A toy car driven by its front axle needs free-rolling wheels at the back, 400,000 a year, for hard indoor floors. Each goes on the end of a 1.5 mm steel axle that lies 6 mm above the floor, ends 12.1 from the car's middle and is knurled from 9.4 to 11.9, 0.07 proud; the car's side wall stands at 9.0, and a child's press puts about 5 N on each wheel.

With no drive to pass on, this wheel needs no grip on the floor, so it is one acetal moulding without a tyre. It is 12 across to suit the axle's height and 3.3 wide, with the tread's edges rounded by 0.5.

A solid disc would be 3.3 thick, and would sink and cool slowly. It is therefore cored 1.7 deep from the inner side, where the hollow is hidden. That leaves a 1.1 rim, a 1.6 web and a sleeve about 4.6 across round the axle.

The 1.49 bore grips the knurl over 2.5. A recess 0.6 deep on the outer side ends level with the axle, so a flat tool sets the wheel's place. A boss 0.15 high on the inner side is the only part that can touch the car's wall.

The part in CadQuery (millimetres):

```python
"""Rear wheel."""

from math import radians, tan
import cadquery as cq

DRAFT = 1
WALL, CASE_WALL = 1.0, 1.1  # CASE_WALL: the wheel's rim
LEAD_IN, ROOT_R = 0.3, 0.3
KNURL_PRESS = 0.01
FIT = 0.1
AXLE_D = 1.5
WHEEL_D = 12
WHEEL_W = 3.3
WHEEL_ROUND = 0.5
HUB_RECESS_D = 4.8
HUB_RECESS = 0.6
HUB_BOSS_D, HUB_BOSS = 4.4, 0.15

bore_r = (AXLE_D - KNURL_PRESS) / 2
recess_z = WHEEL_W - HUB_RECESS
core_z = recess_z - WALL
core_inner_r = HUB_BOSS_D / 2 + FIT
core_outer_r = WHEEL_D / 2 - CASE_WALL
slope = tan(radians(DRAFT))
recess_slope = tan(radians(10 * DRAFT))

# Moulded in one piece, without a tyre
wheel = (
    cq.Workplane("XZ")
    .polyline(
        [
            # A boss that keeps it off the chassis
            (bore_r + LEAD_IN / 2, -HUB_BOSS),
            (HUB_BOSS_D / 2, -HUB_BOSS),
            (HUB_BOSS_D / 2 + HUB_BOSS * slope, 0),
            # Cored out from the inner side
            (core_inner_r, 0),
            (core_inner_r + core_z * slope, core_z),
            (core_outer_r - core_z * slope, core_z),
            (core_outer_r, 0),
            # Rim
            (WHEEL_D / 2, 0),
            (WHEEL_D / 2, WHEEL_W),
            # Hub recess
            (HUB_RECESS_D / 2 + HUB_RECESS * recess_slope, WHEEL_W),
            (HUB_RECESS_D / 2, recess_z),
            # Axle bore, with a chamfer at its mouth
            (bore_r, recess_z),
            (bore_r, LEAD_IN / 2 - HUB_BOSS),
        ]
    )
    .close()
    .revolve(360, (0, 0, 0), (0, 1, 0))
)


def rings_at(part, z, smallest, largest):
    """The round edges about the z axis at this height, between two radii."""
    return part.edges("%CIRCLE").filter(
        lambda e: abs(e.Center().z - z) < 0.01 and smallest < e.radius() < largest
    )


wheel = rings_at(wheel, recess_z, AXLE_D, WHEEL_D / 2).fillet(ROOT_R)
wheel = rings_at(wheel, core_z, AXLE_D, WHEEL_D / 2).fillet(ROOT_R)
wheel = wheel.edges("%CIRCLE").edges(cq.selectors.RadiusNthSelector(-1)).fillet(WHEEL_ROUND)

result = wheel
```
